- Houses the piston, rod guide and end locks of an air-driven vacuum valve. 300 a year.
- Datum: bore axis at the rear cover's face; x forward, y sideways, z up.
- Piston: 56 mm bore size, 19 long, 76 stroke; cushions 1 mm proud each end. At rear rest its wear band lies at x 4.1 to 9.9 and its seal groove starts at x 13.3.
- Rod 16 mm; bush 18 x 10; O-ring 15.8 x 2.4.
- Rear cover: M5 at y ±32, z ±27.
- Side plates, 70 high: inner faces y ±46, rear ends x 115; M6 at x 123 and 139, z ±25.
- Sheet covers above and below the yoke: inner faces z ±32, from x 115.5 forward.
- Yoke between the plates, 38 high, 60 at its middle, returns to x 115.5.
- Lock bar 12 mm at y 38.5, z 12. Sprung pins, 10 mm with 25 mm pistons, meet it from +y at x 15.5 and 91.5; air from the nearest bore end lifts them. Each pin's cap takes two M4 screws, 17.5 above and below the pin's axis.
- Two R1/8 fittings on the −y side; 0.6 MPa, 60 °C. An M6 orifice insert, 6 long with a 1.8 mm bore, sits 11 mm down the rear port and slows the piston's return.

Piston, rod, air and locks all meet in this block. It is milled from 6061-T6 flat bar; the bore is honed and hard anodised to give the moving seals a smooth, hard surface.

The bore is 97 mm deep: 76 of stroke, 19 of piston and 1 for each cushion. Bore and bush seat are cut from the rear in one set-up, so rod and piston run in line. The 70 mm height matches the plates and leaves 7 mm of wall above the bore, where 0.6 × 28/7 gives only 2.4 MPa.

Four posts, 32 mm long, take the plate screws. They stand in the corners, so the yoke can return between them.

The rear port, at x 10, lies beside the resting piston. A groove in the bore wall leads its air to the piston's rear face and ends at x 12.5, short of the seal. A 3 mm pilot hole at each end feeds that end's lock. The bores that seals enter have tapered lead-ins.

The part in build123d (millimetres):

```python
"""Cylinder body."""

from math import radians, tan
from build123d import *

HEIGHT, WIDTH = 70, 128
TRAVEL, CAM_STROKE = 60, 16
STROKE = TRAVEL + CAM_STROKE
G18 = 9.73  # 1/8 pipe thread: parallel ISO 7 Rp ports, which take the fittings' R taper
PITCH = {2: 0.4, 3: 0.5, 4: 0.7, 5: 0.8, 6: 1, 8: 1.25, 10: 1, G18: 0.907}
CORE = {2: 1.6, 3: 2.5, 4: 3.3, 5: 4.2, 6: 5, 8: 6.8, 10: 9, G18: 8.8}
RUN_OUT = 1.6  # pitches drilled beyond a thread
PLATE_L = 178
PLATE_T = 18
INNER_Y = WIDTH / 2 - PLATE_T
SIDE_SCREWS = [(x, z) for x in (-170, -154) for z in (-25, 25)]
REBATE_DEPTH = 3
INNER_Z = HEIGHT / 2 - REBATE_DEPTH
CYLINDER_L = 115
CYLINDER_C = 1
POST_L = 32
REAR_X = -PLATE_L - CYLINDER_L
CLOSE_PORT, OPEN_PORT, PORT_Z, PORT_TAP = 10, 108, 16, 8
BORE = 56
ROD_HOLE = 16.5
THROAT = (57, 40)
PISTON_L = 19
CUSHION_T = 3
CUSHION_SEAT = 2
BORE_L = STROKE + PISTON_L + 2 * (CUSHION_T - CUSHION_SEAT)
BUSH_D, BUSH_L, ROD_GROOVE = 18, 10, (20, 109.5, 3.2)
CLOSE_DUCT, OPEN_DUCT = (5, -22, 12.5), (8, -12.5, 110)  # diameter, y, depth
AIRWAY, LEAD_IN = 5, 1
ORIFICE_TAP = 19
REAR_SCREWS = [(y, z) for y in (-32, 32) for z in (-27, 27)]
REAR_TAP = 12
POST_TAP = 19.5
LOCK_XS, LOCK_Y, LOCK_Z = (15.5 + STROKE, 15.5), 38.5, 12  # shut and open, from the cylinder's rear
LOCK_HOLE = 13
LOCK_PIN_D = 10
LOCK_BORE = 25
LOCK_DEPTH = 10
PILOT_D, PILOT_XS, PILOT_Z = 3, (LOCK_XS[0] + 5, LOCK_XS[1] - 5), 2.5  # from each end of the bore to its lock
PILOT_L, SCALLOP_Y = (WIDTH - BORE) / 2 + 2, BORE / 2 - 1
CAP_PITCH = 35
CAP_TAP = 10
UP = (Align.CENTER, Align.CENTER, Align.MIN)
DOWN = (Align.CENTER, Align.CENTER, Align.MAX)
AHEAD = (Align.MIN, Align.CENTER, Align.CENTER)
X = Vector(1, 0, 0)
Y = Vector(0, 1, 0)


def facing(way, *point):
    """The place at a point whose z looks along way."""
    return Plane(point, x_dir=Y if way.X else X, z_dir=way).location


def tapped(size, depth):
    Hole(size / 2, depth)
    Hole(CORE[size] / 2, depth + RUN_OUT * PITCH[size])


def seal_bore(d, depth, lead_in):
    Hole(d / 2, depth)
    Cone(d / 2, d / 2 + lead_in, lead_in / tan(radians(30)), align=DOWN, mode=Mode.SUBTRACT)


with BuildPart() as body:
    Box(CYLINDER_L, WIDTH, HEIGHT, align=AHEAD)
    chamfer(body.edges().filter_by(Axis.X), CYLINDER_C)
    with BuildSketch(Plane.YZ.offset(CYLINDER_L)):  # four posts carry the side plates
        Rectangle(2 * INNER_Y, 2 * INNER_Z)
        Rectangle(THROAT[0], HEIGHT, mode=Mode.SUBTRACT)
        Rectangle(WIDTH, THROAT[1], mode=Mode.SUBTRACT)
    extrude(amount=POST_L)
    with Locations(facing(-X, 0, 0, 0)):
        seal_bore(BORE, BORE_L, LEAD_IN)
        Hole(BUSH_D / 2, BORE_L + BUSH_L)
        Hole(BUSH_D / 2 - 0.25, BORE_L + BUSH_L + 0.5)  # run-out for the reamer
        Hole(ROD_HOLE / 2)
    with Locations(facing(X, ROD_GROOVE[1], 0, 0)):
        Cylinder(ROD_GROOVE[0] / 2, ROD_GROOVE[2], align=UP, mode=Mode.SUBTRACT)
    for port, (d, y, depth) in ((CLOSE_PORT, CLOSE_DUCT), (OPEN_PORT, OPEN_DUCT)):
        with Locations(facing(-Y, port, -WIDTH / 2, PORT_Z)):
            tapped(G18, PORT_TAP)
            Hole(AIRWAY / 2, WIDTH / 2 + y - 1)
        with Locations(facing(-X, 0, y, PORT_Z)):
            Hole(d / 2, depth)
    with Locations(facing(-Y, CLOSE_PORT, -WIDTH / 2, PORT_Z)):
        Hole(6 / 2, ORIFICE_TAP)
    with Locations(facing(-X, 0, LOCK_Y, LOCK_Z)):
        Hole(LOCK_HOLE / 2)
    with Locations([facing(Y, x, WIDTH / 2, LOCK_Z) for x in LOCK_XS]):
        seal_bore(LOCK_BORE, LOCK_DEPTH, LEAD_IN / 2)
        with Locations((0, 0, -LOCK_DEPTH)):
            seal_bore(LOCK_PIN_D, WIDTH / 2 - LOCK_DEPTH - LOCK_Y, LEAD_IN / 2)
        with GridLocations(0, CAP_PITCH, 1, 2):
            tapped(4, CAP_TAP)
    with Locations([facing(Y, x, WIDTH / 2, PILOT_Z) for x in PILOT_XS]):
        Hole(PILOT_D / 2, PILOT_L)
    with Locations(facing(-X, 0, SCALLOP_Y, PILOT_Z)):  # leads air past the wear band to the rear pilot
        Hole(CLOSE_DUCT[0] / 2, CLOSE_DUCT[2])
    with Locations([facing(-X, 0, y, z) for y, z in REAR_SCREWS]):
        tapped(5, REAR_TAP)
    with Locations([facing(s * Y, x - REAR_X, s * INNER_Y, z) for x, z in SIDE_SCREWS for s in (-1, 1)]):
        tapped(6, POST_TAP)

result = body.part
```
